- Closes a small greased gearbox, carries the upper shaft ends and holds the motor down.
- Datum: the case's top rim, z 0, on the output shaft's axis; mm.
- Three 2.3×8 screws at (0,13.5), (−8.2,−15.4), (18.2,−15.4); case walls 1.2 thick.
- Case inside, at the rim: gear room x −11.3 to 20.9, y ±11.3, its corners rounded 11 at the −x end, 7 at +x −y and 11.5 at +x +y; motor bay x −5.1 to 15.2, y −12.4 to −31, open at the rear.
- Output shaft, 2 diameter, at (0,0), ends at z 2.3.
- Second shaft, 3 diameter, at (13.5,−3.6): gear below ends at z −1.45, pulley above starts at z 1.9.
- Fixed pin, 1.8 diameter, 12 long under its head, at (12.5,6.3): head's underside at z 8.7; a pulley turns on it from z 1.9.
- Motor along y: 20 round with 15 flats, axis x 5, z −3.6, y −12.6 to −37.6; its boss and worm, 6 across, reach forward to y −1.4.
- Belts pass above z 6.2.
- Bearings: up to 6 N, 375 rpm.
- Yearly need: 100,000.

Three axes and a motor must sit true to each other, so one nylon moulding holds them and its greased bores serve as bearings. The 3 mm shaft runs in a 3.15 mm bore 2.6 mm long, of which 0.3 mm is lead-in; 6 N over 3 × 2.3 mm is 0.9 MPa. The 2 mm shaft has 2.6 mm of bearing between the bore's lead-in and its own end chamfer.

The pin is pressed into a blind seat 5 mm deep and stops on its floor, which sets the head's height.

The plate is 1.2 mm thick. A lip 1 mm deep enters the case with 0.1 mm of play, so the bores line up before the screws are tightened.

A hump covers the motor and lies on its upper flat, which keeps the motor down and stops it turning. Its top is at z 5.1, 1.1 mm under the belts. The hump is open below and at the rear, so the mould needs no slide.

The part in CadQuery (millimetres):

```python
"""Gear cover. Heights count from the floor under the product: the case's top rim, z 0 in the brief, is at 35.8 here."""

from math import radians, sqrt, tan
import cadquery as cq

THIN = 1.2
DRAFT = 0.8
PRESS = 0.06
CLEAR_D = 2.7
SHAFT_D = 2
SHANK_D = 3
SHAFT_BORE, SHANK_BORE = SHAFT_D + 0.15, SHANK_D + 0.15
TURRET_X, WELL_D, WELL_Z = 48, 42, 23.5
TYRE_D = 22
AXLE_Z = TYRE_D / 2
BEVEL_NOSE = 3
TURRET_SHAFT_Z = (AXLE_Z + BEVEL_NOSE, 38.1)
MODULE = 0.5
WORM_TEETH, PINION_TEETH, GEAR_TEETH, PULLEY_TEETH = 24, 16, 40, 20
WORM_PITCH_D = 5
CASE_TURN = -6
CASE_FLOOR = WELL_Z + THIN
CASE_TOP = 35.8
COVER_TOP = CASE_TOP + THIN
MOTOR_D = 20
MOTOR_FLATS = 15
MOTOR_Z, MOTOR_FACE_Y, CRADLE_END_Y = CASE_FLOOR + MOTOR_FLATS / 2, -12.6, -31
PULLEY_GEAR_Z, PULLEY_TOP, PULLEY_PIN_D, PULLEY_PIN_L = 37.7, 44.3, 1.8, 12
PULLEY_PIN_Z = PULLEY_TOP + 0.2 - PULLEY_PIN_L
SPUR_CENTRES = MODULE * (PINION_TEETH + GEAR_TEETH) / 2
PULLEY_Y = MODULE * PULLEY_TEETH / 2
PULLEY_X = TURRET_X + sqrt(SPUR_CENTRES**2 - PULLEY_Y**2)
CASE_PLACE = cq.Location((TURRET_X, 0, 0), (0, 0, 1), CASE_TURN)
WORM_GEAR_AT, IDLE_GEAR_AT = [
    (CASE_PLACE.inverse * cq.Location((PULLEY_X, y, 0))).toTuple()[0][:2] for y in (-PULLEY_Y, PULLEY_Y)
]
MOTOR_X = WORM_GEAR_AT[0] - (MODULE * WORM_TEETH + WORM_PITCH_D) / 2
COVER_SCREWS = [(0, 13.5), (MOTOR_X - 13.2, -15.4), (MOTOR_X + 13.2, -15.4)]


def lean(height, angle=DRAFT):
    """How far a drafted wall moves over that height."""
    return height * tan(radians(angle))


def block(x0, x1, y0, y1, z0, z1, angle=0):
    """A block that stands on z0 and narrows upward by the angle."""
    return (
        cq.Workplane("XY", origin=((x0 + x1) / 2, (y0 + y1) / 2, z0))
        .rect(x1 - x0, y1 - y0)
        .extrude(z1 - z0, taper=angle)
    )


def spun(at, points):
    """A profile of (r, z) corners, revolved about the upright axis at that place."""
    return cq.Workplane("XZ", origin=(*at, 0)).polyline(points).close().revolve(360, (0, 0), (0, 1))


def boss(at, d, z0, z1):
    """A round boss, d across at z0, narrowing toward z1."""
    r, end = d / 2, d / 2 - lean(abs(z1 - z0))
    return spun(at, [(0, z0), (r, z0), (end, z1), (0, z1)])


def bore(at, d, z0, z1, lead=0.3):
    """A straight pin hole that opens at z0 with a lead-in."""
    r, way = d / 2, lead if z1 > z0 else -lead
    return spun(at, [(0, z0), (r + lead, z0), (r, z0 + way), (r, z1), (0, z1)])


def gear_room(grow, z0, z1):
    half, front = MODULE * (GEAR_TEETH + 2) / 2 + 0.8 + grow, 20.9 + grow
    return (
        block(-half, front, -half, half, z0, z1)
        .edges("|Z and <X").fillet(11 + grow)
        .edges("|Z and >X and <Y").fillet(7 + grow)
        .edges("|Z and >X and >Y").fillet(11.5 + grow)
    )


def motor_bay(grow, z0, z1):
    half = MOTOR_D / 2 + 0.15 + grow
    return block(MOTOR_X - half, MOTOR_X + half, CRADLE_END_Y, MOTOR_FACE_Y + 0.1 + grow, z0, z1)


def motor_hump(grow, end_y):
    """The motor's can with its play; grown, the cover over it."""
    top = MOTOR_Z + MOTOR_FLATS / 2 + grow
    return (
        cq.Workplane("XZ", origin=(MOTOR_X, 0, MOTOR_Z))
        .circle((MOTOR_D + 0.1) / 2 + grow)
        .extrude(1 - end_y)
        .intersect(block(-WELL_D, WELL_D, end_y, MOTOR_FACE_Y + 0.1 + grow, CASE_TOP, top, DRAFT))
    )


def make_gear_cover():
    under = MOTOR_Z + 2.7
    rim = cq.Workplane("XY", origin=(0, 0, CASE_TOP))
    cover = (
        gear_room(THIN, CASE_TOP, COVER_TOP)
        .union(motor_bay(THIN, CASE_TOP, COVER_TOP))
        .union(rim.pushPoints(COVER_SCREWS).circle(2.8).extrude(THIN))
        .union(motor_hump(THIN, CRADLE_END_Y))
        .cut(motor_hump(0, CRADLE_END_Y - 1))
    )
    # Pilot lip inside the case's wall
    lip = (
        gear_room(-0.1, CASE_TOP - 1, CASE_TOP)
        .cut(gear_room(-1, CASE_TOP - 1, CASE_TOP))
        .cut(block(MOTOR_X - 5, MOTOR_X + 5, -20, 0, CASE_TOP - 1, CASE_TOP))
    )
    # Bearings of both shafts, and the blind seat on whose floor the pulley pin stops
    return (
        cover.union(lip)
        .union(boss((0, 0), 4.6, CASE_TOP, under))
        .union(boss((0, 0), 4.6, COVER_TOP, TURRET_SHAFT_Z[1] + 0.2))
        .union(boss(WORM_GEAR_AT, 5.6, CASE_TOP, under))
        .union(boss(IDLE_GEAR_AT, 4.4, CASE_TOP, PULLEY_PIN_Z - THIN))
        .union(boss(WORM_GEAR_AT, 5.6, COVER_TOP, PULLEY_GEAR_Z - 0.2))
        .union(boss(IDLE_GEAR_AT, 5.6, COVER_TOP, PULLEY_GEAR_Z - 0.2))
        .cut(bore((0, 0), SHAFT_BORE, under, COVER_TOP + 2))
        .cut(bore(WORM_GEAR_AT, SHANK_BORE, under, COVER_TOP + 2))
        .cut(bore(IDLE_GEAR_AT, PULLEY_PIN_D - PRESS, PULLEY_GEAR_Z - 0.2, PULLEY_PIN_Z))
        .cut(rim.pushPoints(COVER_SCREWS).circle(CLEAR_D / 2).extrude(THIN))
    )


result = make_gear_cover()
```
